Behind each jack of a patch panel, eight wires are pushed by a 110-type punch-down tool into blades that cut their insulation. This part holds the blades and the wires. Heights are from the circuit board, in mm.

- Eight blades in a row at 3.81 pitch, parallel, with their faces at 45° to the wires. Each is 0.6 thick, 5.2 wide at the root, tapers to 2.2 at its top 17 up, and has shoulders 1.8 up. Below these a shank 1.4 wide goes down to the board, and a tail 0.9 wide into it.
- Wires cross the row at right angles. With insulation they are 0.9 to 1.5 thick, and the wire must stop about 14 up.
- The tool strikes with up to 150 N.
- Blocks stand 17 apart with an 8 mm cable between them.
- A cover passes 20 above the board at the block's rear end.
- Flame class V-0.
- 480,000 a year.

Polycarbonate V0 is tough enough for repeated blows, and the block moulds between two halves with no slides.

It is 7 mm wide, which leaves 10 mm for the cable, and 33.6 mm long. At 18.5 mm high it covers the blade tips by 1.5 mm and stays under the cover.

Each blade stands in a pocket of 1.1 x 5.4 mm, turned 45°. The walls between pockets are 1.6 mm thick at the foot. The blade's shoulders rest on a 1.8 mm floor, which passes the blow to the board. Slits through that floor are 0.58 mm wide for the 0.6 mm blade, so it is gripped until soldered.

A wire slot crosses the block at each blade's upper end, with its floor 14 mm up as the stop. At both faces the slot narrows to 0.8 mm and pinches even the thinnest insulation; in the middle it is 1.5 mm wide. The slots flare over their top 2 mm, and every second tooth narrows to about 1 mm there to part a twisted pair.

CAD program (CadQuery, mm):

```python
"""Terminal block."""

import cadquery as cq

DRAFT = 0.6
CORE_R = 0.3
GRIP = 0.02
FUNNEL = 0.3
WAY_PITCH = 3.81
BLADE_TURN = 45
WAYS = [(3.5 - n) * WAY_PITCH for n in range(8)]
BLOCK_W, BLOCK_L, BLOCK_H, BLOCK_FLOOR, POCKET = 7, 33.6, 18.5, 1.8, (1.1, 5.4)
WIRE_SLOT, WIRE_PINCH, PINCH_L, WIRE_FLOOR, WIRE_LEAD = 1.5, 0.8, 1.2, 14, 2
BLADE_T = 0.6
BLADE_SHANK = 1.4


def mirrored(half):
    return half + [(-x, *rest) for x, *rest in reversed(half)]


def slit(width, thickness, depth):
    """A slit that grips a shank which lies along x, with a funnel at its upper end."""
    half = (thickness - GRIP) / 2
    return (
        cq.Workplane("YZ")
        .polyline(mirrored([(half, 0), (half, depth - 2 * FUNNEL), (half + FUNNEL, depth)]))
        .close()
        .extrude(width / 2, both=True)
    )


def at_ways(tool):
    return (
        cq.Workplane("XY")
        .pushPoints([(0, y) for y in WAYS])
        .eachpoint(lambda loc: tool.val().moved(loc), True)
    )


blade_slit = slit(BLADE_SHANK, BLADE_T, BLOCK_FLOOR)

block = (
    cq.Workplane("XY")
    .placeSketch(cq.Sketch().rect(BLOCK_W, BLOCK_L).vertices().fillet(2 * CORE_R))
    .extrude(BLOCK_H, taper=DRAFT)
)

# wire slots; the pointed tooth between two of them splits a pair
wire_slots = cq.Workplane("YZ")
for n, y in enumerate(WAYS):
    side, half = (-1) ** n, WIRE_PINCH / 2
    slot = [(half, WIRE_FLOOR), (half, BLOCK_H - WIRE_LEAD), (half + 0.5, BLOCK_H),
            (-half - 1, BLOCK_H), (-half, BLOCK_H - WIRE_LEAD), (-half, WIRE_FLOOR)]
    wire_slots = wire_slots.polyline([(y + side * u, z) for u, z in slot]).close()
block = block.cut(wire_slots.extrude(BLOCK_W, both=True))

for floor, size, turn in (WIRE_FLOOR, (WIRE_SLOT, BLOCK_W - 2 * PINCH_L), 90), (BLOCK_FLOOR, POCKET, BLADE_TURN):
    pocket = (
        cq.Workplane("XY", origin=(0, 0, floor))
        .placeSketch(cq.Sketch().rect(*size, angle=turn).vertices().fillet(1.5 * CORE_R))
        .extrude(BLOCK_H - floor, taper=-DRAFT)
    )
    block = block.cut(at_ways(pocket))

block = block.cut(at_ways(blade_slit.rotate((0, 0, 0), (0, 0, 1), 90 + BLADE_TURN)))

result = block
```
